This shaft carries a brushed motor's armature and drives a propeller directly under water. Distances run from the motor's front face, positive into the motor.

- Bearings 10 x 26 x 8 at 18 to 26 and 168 to 176 mm. The shaft locates both inner rings, which are pressed on.
- Two lip seals for a nominal 10 mm shaft at 3 to 17 mm. They and the front bearing go on over the propeller end.
- The armature has a 12.04 mm bore, lies between 29 and 146 mm, and is driven by a 3 mm cross pin at 33 mm.
- The propeller's hub has a 9.8 mm bore and sits from -2 to -36 mm, driven by a 3 mm cross pin at -6. An M8 washer and lock nut, 10.8 mm together, hold it.
- 2 N m peak torque, 120 N thrust either way, 1,200 rpm.
- Fresh and salt water. Two a year.

The propeller end is always wet, so the shaft is 316 stainless, turned from 12 mm bright bar. The bar's own surface carries the armature from 26 to 168 mm, and its two shoulders locate the bearings. The journals are ground 0.006 mm over 10 mm for a light press.

Everything in front must let the seals and the bearing pass. The diameters therefore step down: journal 10, seal track 9.95, propeller seat 9.5, then the M8 thread. The bearing never scrapes the ground track. The steps on the seals' way are 15 degree ramps, and the propeller's pin hole is countersunk at both mouths, so no lip meets an edge.

The track can't be much thinner than the journal. Seals for a 10 mm shaft want it to h11, 9.91 to 10 mm. A track of 9.8 mm would be 0.11 mm below that, and the lips would press too lightly to be trusted under water. So it is 9.95 mm, which the bearing's bore of at least 9.992 mm still passes.

Torsion at the propeller seat is 16 x 2,000 / (π x 9.5³) = 12 MPa. Even tripled for the pin hole, 36 MPa is far below the steel's yield in shear, about 0.58 x 205 = 119 MPa. The thread ends at -50 mm, 3 mm past the nut, and the whole shaft is 226 mm long.

The part in CadQuery (millimetres):

```python
"""Main shaft."""

import math
import cadquery as cq

RAMP_ANGLE = 15  # of the ramps that the seals' lips and the front bearing ride over
SEAT_PRESS = 0.003
PIN_PRESS = 0.02
TRACK_UNDER = 0.05  # on the diameter: the track stays within the seals' h11, and the bearing passes it untouched
MAIN_BEARING = (10, 26, 8)
MAIN_BEARINGS_Z = (18, 168)
PROP_GAP, PROP_PIN_DEPTH = 2, 4
PITCH = {3: 0.5, 4: 0.7, 5: 0.8, 6: 1, 8: 1.25}


def ramp(rise):
    """The length of a lead-in that rises so much."""
    return rise / math.tan(math.radians(RAMP_ANGLE))


MAIN_SEAT_ENDS = [z + MAIN_BEARING[2] for z in MAIN_BEARINGS_Z]

# A motor shaft: nut thread, propeller seat, seal track, journals, and the bright bar between them that carries the armature.
bar = 12
seat = 9.5
thread = 8
tip = -50
neck = (-35, -32)
shoulders = (MAIN_SEAT_ENDS[0], MAIN_BEARINGS_Z[1])
end = MAIN_SEAT_ENDS[1]
pin = 3
armature_pin_z = 33
prop_pin_z = -PROP_GAP - PROP_PIN_DEPTH

t, s = thread / 2, seat / 2
track = (MAIN_BEARING[0] - TRACK_UNDER) / 2
j = MAIN_BEARING[0] / 2 + SEAT_PRESS
start, journal_z = max(t, s - 0.5), MAIN_BEARINGS_Z[0] - 0.5
root = t - PITCH[thread] * 0.7

# From the thread to the front shoulder. Each step is a ramp, so that neither a lip nor the bearing meets an edge.
land = [
    (start, neck[1]),
    (s, neck[1] + ramp(s - start)),
    (s, -ramp(track - s)),
    (track, 0),
    (track, journal_z - ramp(j - track)),
    (j, journal_z),
    (j, shoulders[0]),
]

# The outline's points are (radius, z)
outline = [
    (0, tip),
    (t - PITCH[thread] * 0.8, tip),
    (t, tip + PITCH[thread] * 0.8),
    (t, neck[0]),
    (root, neck[0]),
    (root, neck[1]),
    *land,
    (bar / 2, shoulders[0]),
    (bar / 2, shoulders[1]),
    (j, shoulders[1]),
    (j, end - 0.5),
    (j - 0.5, end),
    (0, end),
]
shaft = cq.Workplane("XZ").polyline(outline).close().revolve(360, (0, 0), (0, 1))

# The propeller's pin hole, which the lips pass, is countersunk; then the armature's.
pin_holes = (
    cq.Workplane("YZ")
    .pushPoints([(0, prop_pin_z), (0, armature_pin_z)])
    .circle((pin - PIN_PRESS) / 2)
    .extrude(bar, both=True)
)
sink = (pin + 1) / 2
countersink = (
    cq.Workplane("XZ", origin=(0, 0, prop_pin_z))
    .polyline([(s - sink, 0), (s, 0), (s, sink)])
    .close()
    .revolve(360, (0, 0), (1, 0))
)

result = shaft.cut(pin_holes).cut(countersink).cut(countersink.mirror("YZ"))
```
